This white cover closes the lower part of a serving robot's left post and the side of its base. Datum: the floor under the drive axle; x outward, y rearward, z up.

- Post: leans back 8° from y −40 at the floor. Its open channel is 88 mm wide, with its mouth at x 222 up to 361 mm along the post and x 237 from 392. Cover it up to 430. The post stands on a shoe of the base's shell, which reaches x 221.5 and ends 245.5 mm along the post.
- Screws come from inside on the post's centreline, 300 and 338 mm along it, through steel whose outer face is at x 204.
- Base: flush with neighbours at x 233.5 (z 135) to x 225 (z 231). The front seam slants from y −53, z 218 to y 1, z 135; the rear seam, at the rear band, slants from y 150, z 135 to y 152, z 231.
- Deck flange: face at x 218, z 169 to 200, with a rubber grommet of 6 mm bore at y 114, z 179.
- Chairs knock it. 1,500 a year.

No screw may show outside, and the surface turns from a leaning post into a broad base panel. I mould both as one piece in white PC-ABS with 3 mm walls, so no seam crosses the corner.

On the post, the cover is 92 mm wide, and lips along its edges reach 1.5 mm past the channel's mouth to locate it sideways. Two 7 mm bosses run in to the steel and take tapping screws from inside.

The base panel extends far behind those screws. A peg, 6.4 mm at its tip, pushes into the grommet at y 114 and holds that end. Three ribs, 1.5 mm thick, at y 0, 63 and 126 bear on the deck's flange, so a chair pushes against metal and not against a free panel.

Bosses, peg and ribs all point inward, so a two-plate mould makes the piece. Seams are 0.5 mm.

The part in build123d (millimetres):

```python
"""Left foot cover. It is built as the right one, with x outward, and then mirrored, so in the result outward is -x."""

import math
from build123d import *

WALL = 3  # mouldings
GAP = 0.5  # seam between two covers
BOSS_D = 7
PILOT_D = 2.8
BASE_W = 480
BASE_L = 516
SLOT_LOW = 135
BASE_RIM = 231
UPPER_ROWS = [(SLOT_LOW, 6.5), (BASE_RIM, 15)]
BAND_SEAM = 150  # seam between foot cover and rear band
COVER_KNEE, COVER_TIP = (-53.5, 218), (1, SLOT_LOW)  # slanted front edge of the white side
POST_LEAN, POST_Y = 8, -40
POST = Location((0, POST_Y, 0), (-POST_LEAN, 0, 0))
POST_X = 240
POST_JOG = 15
POST_THICK = 29
POST_DEPTH = 92
POST_WALL = 4
KNEE_X = POST_X - POST_JOG
COVER_LIP = 1.5
FOOT_SEAM = 246
LOWER_SEAM = 430
POST_LINE = [(KNEE_X, 361, 12), (POST_X, 392, 40), (POST_X, 891, 40), (KNEE_X, 922, 12)]  # x, height, radius of the outer face
FOOT_ROWS = (300, 338)
THICK = 4
DECK_W = 436
PEG_GROMMET = (10, 6)
PEG_AT = (114, 179)
COVER_RIBS = (0, 63, 126)


def tan(degrees):
    return math.tan(math.radians(degrees))


def path(corners, close=False):
    """A wire through corners (x, y), rounded where a corner is (x, y, radius)."""
    points, ends = [Vector(c[0], c[1]) for c in corners], []
    for k, (corner, p) in enumerate(zip(corners, points)):
        if len(corner) < 3 or not corner[2]:
            ends.append((p, None, p))
            continue
        a, b = (points[k - 1] - p).normalized(), (points[(k + 1) % len(points)] - p).normalized()
        half, r = math.acos(a.dot(b)) / 2, corner[2]
        ends.append((p + a * r / math.tan(half), p + (a + b).normalized() * (r / math.sin(half) - r), p + b * r / math.tan(half)))
    edges = []
    for k, (first, middle, last) in enumerate(ends):
        if middle is not None:
            edges.append(Edge.make_three_point_arc(first, middle, last))
        following = ends[(k + 1) % len(ends)][0]
        if (close or k < len(ends) - 1) and (following - last).length > 1e-6:
            edges.append(Edge.make_line(last, following))
    return Wire(edges)


def outline(corners, plane=Plane.XY):
    """The face inside those corners, looking along the plane's normal."""
    turn = sum(a[0] * b[1] - a[1] * b[0] for a, b in zip(corners, corners[1:] + corners[:1]))
    return plane * Face(path(corners if turn > 0 else corners[::-1], close=True))


def both_sides(half):
    """Corners of the +x half, followed by their mirror images."""
    return half + [(-c[0], *c[1:]) for c in half[::-1]]


def beside(corners, distance):
    """Corners of an open line, moved to its left."""
    points = [Vector(c[0], c[1]) for c in corners]
    ways = [(b - a).normalized() for a, b in zip(points, points[1:])]
    moved = []
    for p, a, b in zip(points, ways[:1] + ways, ways + ways[-1:]):
        q = p + Vector(-(a + b).Y, (a + b).X) * (distance / (1 + a.dot(b)))
        moved.append((q.X, q.Y))
    return moved


def block(x, y, z):
    """A box between two limits on each axis."""
    return Solid.make_box(abs(x[1] - x[0]), abs(y[1] - y[0]), abs(z[1] - z[0]), Plane((min(x), min(y), min(z))))


def about(size):
    return -size / 2, size / 2


def taper(d, z0, z1, draft=1):
    """A cone on the z axis, d across at z0, that widens toward z1."""
    way = math.copysign(1, z1 - z0)
    return Solid.make_cone(d / 2, d / 2 + abs(z1 - z0) * tan(draft), abs(z1 - z0), Plane((0, 0, z0), z_dir=(0, 0, way)))


def pilot(floor, mouth, draft=0.3):
    """The cored hole of a screw boss."""
    return taper(PILOT_D + 0.1, mouth, floor, -draft)


def at_height(rows, z):
    """The row that the first or last stretch of a wall reaches at height z."""
    (z0, a), (z1, b) = rows[:2] if z < rows[1][0] else rows[-2:]
    return z, a + (b - a) * (z - z0) / (z1 - z0)


def white_side(grow=0):
    """Side view of the white covers below the base's rim."""
    (knee_y, knee_z), (tip_y, tip_z) = COVER_KNEE, COVER_TIP
    front = POST_Y + BASE_RIM * tan(POST_LEAN) - POST_DEPTH / 2 / math.cos(math.radians(POST_LEAN))
    return beside([(front, BASE_RIM), (knee_y, knee_z), (tip_y, tip_z)], -grow)


def post_line(low, high):
    """The outer face of a post between two heights."""
    x = lambda z: POST_X if POST_LINE[1][1] < z < POST_LINE[2][1] else KNEE_X
    return [(x(low), low), *[c for c in POST_LINE if low < c[1] < high], (x(high), high)]


def swept(half, line):
    """A section, given as corners (fore and aft, depth under the outer face), led along a line."""
    section = outline(both_sides(half), Plane((line[0][0], 0, line[0][1]), x_dir=(0, 1, 0), z_dir=(line[1][0] - line[0][0], 0, line[1][1] - line[0][1])))
    return Solid.sweep(section, Plane.XZ * path(line))


CHANNEL_HALF = POST_DEPTH / 2 - 2
COVER = [(POST_DEPTH / 2 - 0.2, 0, 2.5), (POST_DEPTH / 2, WALL + COVER_LIP), (CHANNEL_HALF + 0.5, WALL + COVER_LIP), (CHANNEL_HALF + 0.4, WALL)]
WEB = POST_THICK - POST_WALL  # depth of the channel's floor


def cover(low, high, bosses):
    """A length of white cover; bosses are (x of the outer face, height, depth of what they bear on)."""
    with BuildPart() as piece:
        add(swept(COVER, post_line(low, high)))
        for x, z, depth in bosses:
            with Locations(Location((x, 0, z), (0, -90, 0))):
                add(taper(BOSS_D, depth, WALL - 1, 0.6))
                add(pilot(WALL - 0.8, depth), mode=Mode.SUBTRACT)
    return piece.part


def make_right_foot_cover():
    top, knee, tip = white_side()
    low = SLOT_LOW + GAP
    with BuildPart() as piece:
        add(POST * cover(FOOT_SEAM - 30, LOWER_SEAM, [(KNEE_X, z, WEB - THICK) for z in FOOT_ROWS]))
        add(POST * block((0, KNEE_X - WALL), about(2 * POST_DEPTH), (0, FOOT_SEAM + 1)), mode=Mode.SUBTRACT)  # the lips end above the shoe
        split(bisect_by=Plane.XY.offset(BASE_RIM))
        with BuildPart():
            wall = [(BASE_W / 2 - inset, z) for z, inset in UPPER_ROWS]
            extrude(outline(wall + [(x - WALL, z) for x, z in wall[::-1]], Plane.XZ), BASE_L, both=True)
            extrude(outline([top, (*knee, 12), (tip[0], low, 12), (BAND_SEAM - GAP, low), (BAND_SEAM + 2 - GAP, BASE_RIM)], Plane.YZ), BASE_W, mode=Mode.INTERSECT)
        root, end = BASE_W / 2 - at_height(UPPER_ROWS, PEG_AT[1])[1] - WALL + 1, DECK_W / 2 - THICK - 4
        with Locations(Location((0, *PEG_AT), (0, 90, 0))):  # peg that pushes into a grommet in the deck's flange
            add(taper(PEG_GROMMET[1] + 0.4, end, root))
            add(pilot(root - 0.5, end), mode=Mode.SUBTRACT)
        with BuildSketch(Plane.YZ.offset(DECK_W / 2)):  # ribs that bear on that flange
            with Locations(*[(y, PEG_AT[1]) for y in COVER_RIBS]):
                Rectangle(1.5, 14)
        extrude(amount=root - DECK_W / 2, taper=-1)
    return piece.part


with BuildPart() as piece:
    add(make_right_foot_cover())
    mirror(about=Plane.YZ, mode=Mode.REPLACE)

result = piece.part
```
